- Shuts the belt room at the back of a robot's elbow housing; taken off to reach the belt.
- The housing's rear face is flat. Its outline is a 62 mm radius about the forearm's axis, joined by tangents to two 21 mm radii centred 120 mm to one side and 37 mm above and below. The rim is 13 mm wide and can be tapped; its outer edge is as cast and rounded, which takes 0.8 mm off the face all round.
- A 26.9 mm tube comes out on the axis and turns ±190°. A bought wiper grommet seals it; this needs a 35 mm hole in a 4 mm panel.
- IP54, welding dust and spatter.
- It rides on the moving arm, so weight counts.
- 400 a year.

The grommet fixes the thickness at 4 mm. In steel a plate of this size would weigh nearly three times as much, so it is 5052 aluminium, laser cut, tumbled to take off the edges, and painted.

The outline follows the housing but lies 2.5 mm inside it. The casting's edge can then wander a little without the cover ever standing proud. That makes the plate 198 × 119 mm, with the 35 mm hole on the forearm's axis.

Eight M4 screws run round the rim, four on a 54 mm radius about the axis and four round the rest. The longest gap between neighbours is 84 mm, which a 4 mm plate bridges while it presses on a bead of liquid gasket. All holes are plain clearance holes, so the plate is finished by the laser and needs no machining.

CAD program (CadQuery, mm):

```python
"""Rear cover."""

import math
import cadquery as cq

CLEARANCE = {3: 3.4, 4: 4.5, 5: 5.5, 6: 6.6, 8: 9, 10: 11, 12: 13.5}


def polar(r, angle):
    return r * math.cos(math.radians(angle)), r * math.sin(math.radians(angle))


HOUSING_R = 62
HOUSING = [(0, 0, HOUSING_R), (120, -37, 21), (120, 37, 21)]  # along the axis; the lobe for the J4 motor is on the far side
REAR_COVER_T = 4
REAR_COVER_INSET = 2.5
REAR_COVER_SCREWS = [polar(54, a) for a in (100, 157, 203, 260)] + [(70, 52), (70, -52), (131, 42), (131, -42)]


def tangents(circles, inset=0.0):
    """Round circles (x, y, r) anticlockwise: for each, its radius and the normals where the outline comes and leaves."""
    normals = []
    for (x0, y0, r0), (x1, y1, r1) in zip(circles, [*circles[1:], circles[0]]):
        normals.append(math.atan2(y1 - y0, x1 - x0) - math.acos((r0 - r1) / math.hypot(x1 - x0, y1 - y0)))
    return [(x, y, r - inset, normals[k - 1], normals[k]) for k, (x, y, r) in enumerate(circles)]


def outline(circles, inset=0.0):
    """The closed outline of arcs and their tangents."""
    wire = cq.Workplane("XY")
    for k, (x, y, r, a, b) in enumerate(tangents(circles, inset)):
        turn = (b - a) % math.tau
        start, middle, end = [(x + r * math.cos(t), y + r * math.sin(t)) for t in (a, a + turn / 2, b)]
        wire = wire.lineTo(*start) if k else wire.moveTo(*start)
        wire = wire.threePointArc(middle, end)
    return wire.close()


GROMMET_HOLE = 35

cover = (
    outline(HOUSING, REAR_COVER_INSET)
    .extrude(REAR_COVER_T)
    .faces(">Z")
    .workplane(origin=(0, 0, REAR_COVER_T))
    .hole(GROMMET_HOLE)
    .pushPoints(REAR_COVER_SCREWS)
    .hole(CLEARANCE[4])
)

result = cover
```
